A thin steel sleeve slides 20 mm back and forth over a fixed tube to cover and bare a commutator. Its air cylinder stands to one side, and this part links the two.

- Datum: the sleeve's axis and its rear end.
- Sleeve: 38 mm outside, 34.06 mm bore, running on a 33.98 mm tube. It must be held firmly and still slide.
- Drive rod: 12 mm across, parallel to the sleeve, 66 mm to the side. Its end face lies level with the sleeve's rear end and has an M6 thread; the screw comes from the front.
- Behind the datum there are 22 mm, of which the stroke takes 20.
- Two 12 mm tubes pass above and below, 44 mm from the axis and up to 24 degrees from the vertical.
- Push: 188 N at 6 bar.
- 40 a year.

The push arrives 66 mm off the sleeve's axis, so the link must be stiff in bending. It is a 10 mm plate of C45 steel, milled to a ring with one arm.

The ring is bored 37.96 mm, a 0.04 mm press fit. Even if the sleeve's bore closed by all of that, 0.04 mm of its 0.08 mm running play would remain. At 56 mm outside, the ring has a 9 mm wall and stays 10 mm clear of the passing tubes.

The arm is 20 mm wide and runs sideways between those tubes. Where it leaves the ring it sees at most 188 × 38 / (20 × 10² / 6) = 21 MPa, and 8 mm fillets soften the joint. A 6.6 mm hole at 66 mm takes the M6 screw.

The model, in FreeCAD:

```python
"""Shield yoke.

z points to the rear. z = 0 is the plate's front face; its rear face,
z = YOKE_T, lies level with the sleeve's rear end, the datum.
"""

import FreeCAD as App
import Part
from FreeCAD import Vector

OUTER_SHIELD = (38, 34.06, 25, 133)
YOKE_T = 10
YOKE_SEAT = OUTER_SHIELD[0] - 0.04
SHIELD_ROD_X = 66
ARM_R = 10


def drill(shape, d, depth, at=Vector(0, 0, 0)):
    return shape.cut(Part.makeCylinder(d / 2, depth, at))


arm = Part.Wire([
    Part.makeLine(Vector(0, -ARM_R, 0), Vector(SHIELD_ROD_X, -ARM_R, 0)),
    Part.Arc(
        Vector(SHIELD_ROD_X, -ARM_R, 0),
        Vector(SHIELD_ROD_X + ARM_R, 0, 0),
        Vector(SHIELD_ROD_X, ARM_R, 0),
    ).toShape(),
    Part.makeLine(Vector(SHIELD_ROD_X, ARM_R, 0), Vector(0, ARM_R, 0)),
    Part.makeLine(Vector(0, ARM_R, 0), Vector(0, -ARM_R, 0)),
])

yoke = Part.makeCylinder(56 / 2, YOKE_T)
yoke = yoke.fuse(Part.Face(arm).extrude(Vector(0, 0, YOKE_T))).removeSplitter()

# Upright edges where the arm meets the disc
corners = [
    e for e in yoke.Edges
    if isinstance(e.Curve, Part.Line) and 20 < e.CenterOfMass.x < 27
]
yoke = yoke.makeFillet(8, corners)
yoke = drill(yoke, YOKE_SEAT, YOKE_T)
yoke = drill(yoke, 6.6, YOKE_T, Vector(SHIELD_ROD_X, 0, 0))

result = yoke
Part.show(result)
```
